- Main housing of a plug-in fibre module; carries heat and shielding. 200,000 a year.
- Datum: x rearward from stop face, y from middle, z from shell underside (mm).
- SC port: axis y 1, z 4.3; opening 9.05x7.45, key slot 2.1 on top.
- Clip plate 10x7.2 and receptacle flange 6.2 share x -3.7 to -1.3; 4.6 neck behind. Hooks spread to 9.7 wide. Plug pulls 40 N, pushes 10 N.
- Closure (latch base) under nose: M1.6 screws at x 1.35, y ±4.95, z 1.7; slides 0.8 forward at fitting, so that its 0.8 thick tongues at z -1.4 hook into the housing behind the handle's wire.
- Handle: 0.8 wire, pivot x -14.45, z -1.4; 2.0 grip at x -13.65, z 10 must click shut.
- Sheet cover 0.15 thick, 13.55x8.55 outside; lips at y ±5.2, tabs at x 32.2, z 5.05. Its spring fingers need room to sink at their tips: on top at x 2, y ±2.55, 1.8 wide; on the sides at x 4.2, z 3.65, 2.0 wide.
- Board: z 2.25 to 3.25; screw x 26; edge notches 1.4 at x 33.35, y ±5.55.
- Chip top z 4.1, x 20.8; optics top z 6.8, x 3.4 to 12.2; each under a 1.0 pad squeezed 25%.
- Laser can 5.6 behind the optics, on the port's axis: to x 13.4, leads to 14, top z 7.1. Receiver can 5.4 at their side: x 6.4, back at y -4.35, leads to -4.95, top z 7.
- Host's connector takes the board's tail, x 36 to 44.3: sides and underside open behind x 35.6, up to z 6.

Thin walls, heat, shielding and 200,000 a year point to hot-chamber zinc casting, nickel plated. Nearly everything opens downwards with 0.5 to 2 degrees of draft; slides core the port and the side pockets.

The nose is 13.7 mm wide. Its wall thins to 0.6 mm where the hooks need room, and the port's roof is 0.78 mm, or 0.63 mm under the sunk arrow. One slot takes clip plate and flange: ribs in front of it hold the 40 N pull, its rear wall the 10 N push.

The lugs' grooves open rearward, so the handle's wire drops in from behind and a forward pull bears on solid metal. Two nubs, 0.6 mm high, stand just ahead of the closed grip and make it click.

The board hangs from two ledges and a boss at z 3.25, with pegs in its notches. Pad seats lie at z 4.85 and 7.55, which leaves 0.75 mm for each 1.0 mm pad. Each is sunk 0.3 mm, so the pad cannot wander. Grooves and pockets take the cover's lips and tabs.

The model, in CadQuery:

```python
"""Body."""

import cadquery as cq
from math import radians, sqrt, tan

WIDTH, HEIGHT, LENGTH = 13.55, 8.55, 47.5
CARD_Z = 2.25
CARD_T = 1.0
CARD_TOP = CARD_Z + CARD_T
OPEN_X = 35.6
AXIS_Y, AXIS_Z = 1.0, 4.3
PORT_W = 9.05
PORT_H = 7.45
PORT_LEAD = 0.4
KEY_W, KEY_L = 2.1, 5.5
HOLDER_D = 4.6
HOOK_W = 4.0
END_PLAY = 0.05  # of clip and receptacle in their slot, taken up by the plug's spring
FLOOR_Z, PORT_TOP = AXIS_Z - PORT_H / 2, AXIS_Z + PORT_H / 2
SHEET, PLAY = 0.15, 0.05
BEND_R = 4 * SHEET  # the least that hard strip bears
RAIL_X = 13.2
NOOK_R = 0.3
SLOT = 0.4  # round each finger and tab
FINGER_X, FINGER_Y, FINGER_W, FINGER_WINDOW = 7.9, 2.55, 1.8, 6.3
LANCE_X = 9.4
LANCE_Z = 3.65
LANCE_W = 2.0
LANCE_BENDS = [(6, 3.0, 3.55), (-22, 2.0, 0.6)]
TAB_X, TAB_Z, TAB_W, TAB_WINDOW, TAB_POCKET, TAB_DEPTH = 32.2, 5.05, 1.3, 2.3, 1.95, 0.65
DRAFT, SEAT_DRAFT = 2, 0.5
SLOPE = tan(radians(DRAFT))
FRONT = -16.3
NOSE_W = 13.7
NOSE_TOP = 8.8
CHIN_Z = -0.7
BELLY_Z = -2.5
EDGE_R = 0.2
BASE_X, RAMP_X, RAMP_END, STEP_Z = -13.7, -2.5, -1.3, 1.1
LUG_IN = 2.85
LUG_OUT = 5.6
LUG_R = 1.1
ARROW_X, ARROW_L, ARROW_HEAD, ARROW_W, ARROW_SHAFT, ARROW_DEPTH = -5.2, 5.6, 1.7, 3.6, 1.5, 0.15
TRAY_W, TRAY_TOP = WIDTH - 2 * (SHEET + PLAY), HEIGHT - SHEET - PLAY
ROOM_X, ROOM_END, ROOM_W, ROOM_R, RIB_GAP = -13.4, -5.0, 10.5, 0.4, 9.1  # where the hooks spread
BAY_X, BAY_W, BAY_Z, ROOF_Z, HOOD_Z, END_WALL = 2.75, 11.6, 7.5, 6.9, 6.0, 0.8
GROOVE_Y, GROOVE_W, GROOVE_DEPTH = 5.25, 0.8, 0.8
LEDGE_Y, LEDGE_L, LEDGE_W, PEG_D, BOSS_D, RIB_W = 4.7, 3.8, 1.6, 1.3, 3.4, 2.6
LEDGE_X = TAB_X + TAB_WINDOW / 2
STEP_W, TIP_ROOM_L, FINGER_SINK, LANCE_SINK = 12.1, 1.2, 0.6, 0.25
LEAD, LEAD_L = 0.25, 0.9  # lead-ins for the cover
SCREW_D = 1.6
TAP_DRILL, TAP_DEPTH, DRILL_DEPTH = 1.25, 3.7, 4.3
EAR_X = 1.35
EAR_Y = 4.95
EAR_Z = 1.7
BOARD_SCREW_X = 26.0
TAPPED = [(EAR_X, EAR_Y, EAR_Z), (EAR_X, -EAR_Y, EAR_Z), (BOARD_SCREW_X, 0, CARD_TOP)]
PIVOT_X = -14.45
PIVOT_Z = -1.4
WIRE_D = 0.8
EYE_D = WIRE_D + 2 * PLAY
NUB_X, NUB_Y, NUB_L, NUB_R = -0.3, 4.5, 2.4, 0.6  # detent under the grip, which springs the bail to pass it
RUN = 0.1
GUIDE_PLAY = 0.15
HOOK_IN = 0.8  # the latch base slides this far forward into the lugs' grooves
CLIP_X = -3.7
CLIP_W = 10.0
FLANGE_X = -2.1
FLANGE_END = -1.3
SEAT_W = HOLDER_D + 2 * AXIS_Z * SLOPE
BLOCK_X, BLOCK_L, BLOCK_W = 3.4, 8.8, 5.0
BLOCK_END = BLOCK_X + BLOCK_L
BLOCK_MIDDLE = BLOCK_X + BLOCK_L / 2
LASER_D = 5.6
LASER_T = 1.2
LASER_X = BLOCK_END + LASER_T
BOARD_W = 11.1
CHIP_X, CHIP_W, CHIP_H, PEDESTAL_W = 20.8, 4.0, 0.85, 5.8
PAD_T, BLOCK_PAD_L, BLOCK_PAD_W, PAD_R, SQUEEZE, SEAT_DEPTH = 1.0, 6.0, 4.0, 0.5, 0.25, 0.3
CHIP_TOP, BLOCK_TOP = CARD_TOP + CHIP_H, AXIS_Z + BLOCK_W / 2
CHIP_SEAT, BLOCK_SEAT = CHIP_TOP + PAD_T * (1 - SQUEEZE), BLOCK_TOP + PAD_T * (1 - SQUEEZE)
SIDES = (1, -1)
ALL_CORNERS = "not(<Z or >Z)"


def prism(plane, points, depth, both=False):
    """An outline on a plane, extruded along the plane's normal."""
    start, length = (-depth, 2 * depth) if both else (0, depth)
    return cq.Workplane(plane).workplane(offset=start).polyline(points).close().extrude(length)


def pad(x0, x1, y, width, z0, z1, r=0, taper=0, end_r=0, corners=ALL_CORNERS):
    """A rectangle from x0 to x1 about y, drafted from z0 to z1, with corners of radius r and an end rounded by end_r."""
    plane = cq.Plane(((x0 + x1) / 2, y, z0), (1, 0, 0), (0, 0, z1 - z0))
    feature = cq.Workplane(plane).rect(x1 - x0, width).extrude(abs(z1 - z0), taper=taper)
    if r:
        feature = feature.edges(corners).fillet(r)
    if end_r:
        feature = feature.edges(">Z" if z1 > z0 else "<Z").fillet(end_r)
    return feature


def pocket(x0, x1, y, width, top, r=0.7, end_r=0.3, corners=ALL_CORNERS):
    """A drafted hollow, cored from below."""
    return pad(x0, x1, y, width, 0, top, r, DRAFT, end_r, corners)


def mirrored(half):
    """A whole outline from its half on +y."""
    return half + [(x, -y) for x, y in reversed(half) if y]


def unrolled(bends):
    """The flat length of a cover's finger, from its bends: angle, inner radius and the straight after it."""
    return sum(radians(abs(angle)) * (radius + SHEET / 2) + straight for angle, radius, straight in bends)


tapped = True

# Nose
body = prism("XZ", [(FRONT, CHIN_Z), (BASE_X - PLAY, CHIN_Z), (BASE_X - PLAY, 0), (RAMP_X, 0), (RAMP_END, STEP_Z),
                    (0, STEP_Z), (0, NOSE_TOP), (FRONT, NOSE_TOP)], NOSE_W / 2, both=True)
body = body.edges("<Y or >Y or (<X and >Z)").fillet(EDGE_R)

# Two nubs that the grip clicks over
nub_flat, nub_mid = NUB_L / 2 - NUB_R, NUB_R * sqrt(0.5)
for side in SIDES:
    body = body.union(
        cq.Workplane("XY", origin=(PIVOT_X + NUB_X, side * NUB_Y, NOSE_TOP))
        .moveTo(0, -NUB_L / 2)
        .threePointArc((nub_mid, -nub_flat - nub_mid), (NUB_R, -nub_flat))
        .lineTo(NUB_R, nub_flat)
        .threePointArc((nub_mid, nub_flat + nub_mid), (0, NUB_L / 2))
        .close()
        .revolve(180, (0, 0, 0), (0, -1, 0))
    )

# Lugs, grooved from behind for the bail and for the latch base's tongues
body = body.union(pad(BASE_X - 1, ROOM_X, 0, 2 * LUG_OUT, CHIN_Z, 0))
groove = (
    cq.Workplane("XZ", origin=(ROOM_X, 0, PIVOT_Z))
    .slot2D(2 * (ROOM_X - PIVOT_X) + EYE_D, EYE_D)
    .extrude(LUG_OUT + 1)
)
lug = (
    cq.Workplane("XZ", origin=(0, -LUG_IN, 0))
    .polyline([(FRONT, BELLY_Z), (ROOM_X, BELLY_Z), (ROOM_X, CHIN_Z), (FRONT, CHIN_Z)])
    .close()
    .extrude(LUG_OUT - LUG_IN)
    .edges("|Y and <X and <Z")
    .fillet(LUG_R)
    .cut(groove)
)
body = body.union(lug).union(lug.mirror("XZ"))

# Tray, with a hood over the host's connector
tray = (
    cq.Workplane("YZ", origin=(0, 0, HEIGHT / 2))
    .rect(TRAY_W, 2 * TRAY_TOP - HEIGHT)
    .extrude(LENGTH)
    .edges("|X")
    .fillet(BEND_R)
    .faces(">X")
    .edges()
    .chamfer(LEAD)
)
body = body.union(tray)
body = body.cut(prism("XZ", [(OPEN_X - 2 * LEAD_L, 0), (LENGTH, 0), (LENGTH, HOOD_Z), (OPEN_X, HOOD_Z),
                             (OPEN_X - HOOD_Z * SLOPE, LEAD_L)], WIDTH, both=True))
for side in SIDES:
    body = body.cut(prism("XY", [(OPEN_X - LEAD_L, side * TRAY_W / 2), (OPEN_X, side * (TRAY_W / 2 - LEAD)),
                                 (OPEN_X, side * TRAY_W / 2)], HOOD_Z))
body = body.cut(pad(0, BAY_X + HOOK_IN + 2 * RUN, 0, WIDTH, 0, EAR_Z))
body = body.cut(pad(RAMP_END, 0, 0, STEP_W, 0, EAR_Z))
body = body.cut(pocket(BAY_X, LENGTH - END_WALL, 0, BAY_W, ROOF_Z, corners="<(-1,1,0) or >(-1,1,0)"))
body = body.cut(pocket(BAY_X, RAIL_X - 0.5, 0, BAY_W - 0.8, BAY_Z, end_r=0))
body = body.cut(pocket(BLOCK_X, LASER_X + 1, AXIS_Y, LASER_D + 1.2, BAY_Z, end_r=0))
for side in SIDES:
    body = body.cut(pad(RAIL_X - 0.1, LENGTH + 1, side * GROOVE_Y, GROOVE_W, TRAY_TOP - GROOVE_DEPTH, HEIGHT))

# Hollows into which the tips of the cover's fingers sink
finger_tip, lance_tip = FINGER_X - FINGER_WINDOW, LANCE_X - unrolled(LANCE_BENDS) - 2 * RUN
for side in SIDES:
    body = body.cut(prism(cq.Plane((finger_tip, side * FINGER_Y, TRAY_TOP), (1, 0, 0), (0, -1, 0)),
                          [(0, 0), (SLOT, -FINGER_SINK), (2 * SLOT, -FINGER_SINK), (SLOT + TIP_ROOM_L, 0)],
                          (FINGER_W + SLOT) / 2, both=True))
    body = body.cut(pad(lance_tip, lance_tip + TIP_ROOM_L, side * TRAY_W / 2, 2 * LANCE_SINK,
                        LANCE_Z - (LANCE_W + SLOT) / 2, LANCE_Z + (LANCE_W + SLOT) / 2))

# Screw boss, and ledges with pegs for the board and pockets for the cover's tabs
body = body.union(cq.Workplane(obj=cq.Solid.makeCone(
    BOSS_D / 2, BOSS_D / 2 + (ROOF_Z - CARD_TOP) * SLOPE, ROOF_Z - CARD_TOP, cq.Vector(BOARD_SCREW_X, 0, CARD_TOP))))
for side in SIDES:
    body = body.union(pad(LEDGE_X - LEDGE_L / 2, LEDGE_X + LEDGE_L / 2, side * (LEDGE_Y + LEDGE_W / 2), LEDGE_W,
                          ROOF_Z, CARD_TOP, 0.4, DRAFT))
    body = body.union(cq.Workplane(obj=cq.Solid.makeCone(
        PEG_D / 2 - 0.05, PEG_D / 2, CARD_T, cq.Vector(LEDGE_X, side * BOARD_W / 2, CARD_Z))))
    body = body.cut(pad(TAB_X, TAB_X + TAB_POCKET, side * TRAY_W / 2, 2 * TAB_DEPTH,
                        TAB_Z - TAB_W / 2 - RUN, TAB_Z + TAB_W / 2 + RUN))

# Pedestal over the driver chip, ribbed to the boss, and seats for the two thermal pads
body = body.union(pad(CHIP_X - PEDESTAL_W / 2, CHIP_X + PEDESTAL_W / 2, 0, PEDESTAL_W,
                      ROOF_Z, CHIP_SEAT - SEAT_DEPTH, 1.2, DRAFT))
body = body.union(pad(CHIP_X, BOARD_SCREW_X, 0, RIB_W, ROOF_Z, CHIP_SEAT, taper=DRAFT))
body = body.edges(cq.selectors.BoxSelector(
    (CHIP_X - PEDESTAL_W / 2 - PLAY, -PEDESTAL_W / 2 - PLAY, ROOF_Z - PLAY),
    (BOARD_SCREW_X + BOSS_D, PEDESTAL_W / 2 + PLAY, ROOF_Z + PLAY),
)).fillet(NOOK_R)
body = body.union(pad(BLOCK_MIDDLE - BLOCK_PAD_L / 2 - 0.8, BLOCK_MIDDLE + BLOCK_PAD_L / 2 + 0.8, AXIS_Y, BLOCK_PAD_W + 1.6,
                      BAY_Z, BLOCK_SEAT - SEAT_DEPTH, 1.0, DRAFT))
for x, y, z, length, width in (CHIP_X, 0, CHIP_SEAT, CHIP_W, CHIP_W), (BLOCK_MIDDLE, AXIS_Y, BLOCK_SEAT, BLOCK_PAD_L, BLOCK_PAD_W):
    body = body.cut(pad(x - length / 2 - 0.2, x + length / 2 + 0.2, y, width + 0.4, z - SEAT_DEPTH, z, PAD_R, 10))

# Room for the hooks, slot for the clip and the receptacle's flange, seat for its neck
slot_play = END_PLAY / 2 + AXIS_Z * tan(radians(SEAT_DRAFT))
body = body.cut(pad(ROOM_X, ROOM_END, AXIS_Y, ROOM_W, CHIN_Z, AXIS_Z + HOOK_W / 2 + 2 * RUN, ROOM_R, 2 * SEAT_DRAFT))
body = body.cut(pad(ROOM_END - 1, FLANGE_X, AXIS_Y, RIB_GAP, 0, PORT_TOP, taper=SEAT_DRAFT))
body = body.cut(pad(CLIP_X - slot_play, FLANGE_END + slot_play, AXIS_Y, CLIP_W + 2 * GUIDE_PLAY, 0, PORT_TOP, EDGE_R, SEAT_DRAFT))
body = body.cut(
    cq.Workplane("YZ", origin=(FLANGE_X, AXIS_Y, AXIS_Z))
    .moveTo(-SEAT_W / 2, -AXIS_Z)
    .lineTo(SEAT_W / 2, -AXIS_Z)
    .lineTo(HOLDER_D / 2, 0)
    .threePointArc((0, HOLDER_D / 2), (-HOLDER_D / 2, 0))
    .close()
    .extrude(BLOCK_X - FLANGE_X)
)

# SC port with its lead-in and key slot; above the hooks its walls guide the plug all the way
body = body.cut(
    cq.Workplane("YZ", origin=(FRONT, AXIS_Y, AXIS_Z))
    .rect(PORT_W + 2 * PORT_LEAD, PORT_H + 2 * PORT_LEAD)
    .extrude(PORT_LEAD, taper=45)
)
body = body.cut(pad(FRONT, ROOM_END, AXIS_Y, PORT_W, FLOOR_Z, PORT_TOP))
body = body.cut(pad(FRONT - 1, FRONT + KEY_L, AXIS_Y, KEY_W, AXIS_Z, NOSE_TOP, 0.4))

# Sunk double arrow, shallow so that the roof under it fills
tip, barb = ARROW_L / 2, ARROW_L / 2 - ARROW_HEAD
body = body.cut(prism(cq.Plane((ARROW_X, AXIS_Y, NOSE_TOP - ARROW_DEPTH), (1, 0, 0), (0, 0, 1)), mirrored([
    (-tip, 0), (-barb, ARROW_W / 2), (-barb, ARROW_SHAFT / 2), (barb, ARROW_SHAFT / 2), (barb, ARROW_W / 2), (tip, 0)]),
    ARROW_DEPTH))

if tapped:
    for place in TAPPED:
        body = body.cut(cq.Workplane("XY", origin=place).circle(SCREW_D / 2).extrude(TAP_DEPTH))
        body = body.cut(cq.Workplane("XY", origin=place).circle(TAP_DRILL / 2).extrude(DRILL_DEPTH))

result = body
```
